Two towing lugs pass through the thin rear wall of a carrier's hull, and something behind the wall must lead their pull into the hull's sides when the machine is anchored during a 2 t winch pull. From the middle of the wall's inner face, at the lugs' centre height, the sides are 197 mm away left and right; the lugs are 10 mm thick, stand at ±159 mm, come 11 mm through and are 20 mm high. One lug can pull with 12 kN and the other with 7.5 kN, straight back. Gearboxes leave 50 mm of depth, and a switch body in the middle comes down to 1 mm above the centre height; the yearly need is 40.

The pull lies horizontal, so a plate lying flat puts its full depth against the bending and takes little height. It is 394 mm long, from side to side, 44 mm deep and 8 mm thick, laser cut from S355, and its upper face lies at the lugs' centre height, just under the switch.

Two notches, 10.4 mm wide and 11.2 deep, take the lugs, which are then welded in. They leave 32.8 mm of depth. With the ends taken as free to turn, the moment there is 11.6 kN x 38 mm = 442 N m, and the stress 442 N m / 1,434 mm³ = 308 MPa. S235 would yield; S355 holds, and the welded lug and the wall help. The 44 mm uses most of the room and keeps at least 6 mm from the gearboxes.

The model, in build123d:

```python
"""Lug beam."""

from build123d import *

SIDES = (1, -1)
HULL_W = 400
HULL_T = 3
HULL_X = HULL_W / 2
INNER_X = HULL_X - HULL_T
LUG_X = 159
LUG_T = 10
TANG_L = 14
BEAM_DEPTH, BEAM_T = 44, 8  # behind the rear lugs
TAB_PLAY = 0.4


def slots(spots):
    """The openings for tangs of these places and sizes."""
    with BuildSketch() as openings:
        for x, z, width, height in spots:
            with Locations((x, z)):
                Rectangle(width + TAB_PLAY, height + TAB_PLAY)
    return openings.sketch


with BuildPart() as beam:
    with BuildSketch():
        Rectangle(2 * INNER_X, BEAM_DEPTH, align=(Align.CENTER, Align.MAX))
        add(slots([(s * LUG_X, 0, LUG_T, 2 * (TANG_L - HULL_T)) for s in SIDES]), mode=Mode.SUBTRACT)
    extrude(amount=-BEAM_T)

result = beam.part
```
